Design the link between a motor shaft and the pump shaft ahead of it. It runs in coolant at 3450 rpm. Datum: the motor shaft's shoulder.
- Motor shaft: right-hand 7/16-20 UNF, reaching 17.5 mm past the shoulder. Normal rotation tightens it.
- Pump shaft: round end 9.97 mm, 22 long, with a 3 mm cross hole 14 from its shoulder. That shoulder must sit at 60.
- A shaft seal's spring pushes with about 50 N on the face at the datum, through a collar 27 mm across.
- An impeller hub, 17 mm across, comes within 0.8 mm of the far end.
- Torque: 2.1 N m running, 6 N m at start in either direction.
- It must be tightened to 10 N m with a crowfoot spanner.
- Surrounding chamber: 70 mm bore.
- 5,000 a year.

Thread and bore must lie in line, or the pump shaft's tip runs out. That makes this a lathe job, from 303 bar, which resists coolant and cuts freely.

The body is 25 mm across and 60 long, so its back face supports most of the seal's collar. The thread is 21 mm deep and takes the motor shaft's full 17.5. Ahead of it a 10 mm bore receives the round end with 0.03 mm of play.

A 3 mm cross hole, 14 mm from the nose, matches the shaft's for a pin. At 6 N m the pin pushes with 600 N a side on 7 mm of wall, or 29 MPa. Two flats 19 mm apart, reaching 20 mm back from the nose, take a 3/4 in crowfoot spanner; they face at right angles to the pin, so the hole stays in the full diameter. The nose tapers to 17 mm, the size of the hub in front of it.

The model, in CadQuery:

```python
"""Coupling."""

import cadquery as cq

UNF_7_16 = (11.11, 1.27)
MOTOR_SHOULDER = 44.5
SHOULDER = 81
NOSE_L = 24
PLATE_T = 1.5
SPIGOT_D = 10
HUB_GAP = 2
PIN_D = 3
PIN_AT = 14
COUPLING_D, COUPLING_NOSE_D, COUPLING_CONE, COUPLING_TAP_DEPTH, FLATS_AF, FLATS_L = 25, 17, 9, 21, 19, 20
NOSE_END = SHOULDER + NOSE_L
STACK_AT = NOSE_END + PLATE_T
SHAFT_AT = STACK_AT - HUB_GAP
COUPLING_L = SHAFT_AT - MOTOR_SHOULDER

r, nose = COUPLING_D / 2, COUPLING_NOSE_D / 2
coupling = (
    cq.Workplane("XZ")
    .polyline([(UNF_7_16[0] / 2 + 0.5, 0), (r - 0.5, 0), (r, 0.5), (r, COUPLING_L - COUPLING_CONE), (nose, COUPLING_L),
               (SPIGOT_D / 2 + 0.6, COUPLING_L), (SPIGOT_D / 2, COUPLING_L - 0.6), (SPIGOT_D / 2, COUPLING_TAP_DEPTH),
               (UNF_7_16[0] / 2, COUPLING_TAP_DEPTH), (UNF_7_16[0] / 2, 0.5)])  # 7/16-20 for the 56J shaft
    .close()
    .revolve(360, (0, 0, 0), (0, 1, 0))
)

flats = (  # for a 3/4 in crowfoot spanner
    cq.Workplane("XY", origin=(0, 0, COUPLING_L))
    .rarray(1, FLATS_AF + r, 1, 2)
    .rect(COUPLING_D, r)
    .extrude(-FLATS_L)
)
pin_hole = (
    cq.Workplane("YZ", origin=(0, 0, COUPLING_L - PIN_AT))
    .circle(PIN_D / 2)
    .extrude(COUPLING_D, both=True)
)

result = coupling.cut(flats).cut(pin_hole)
```
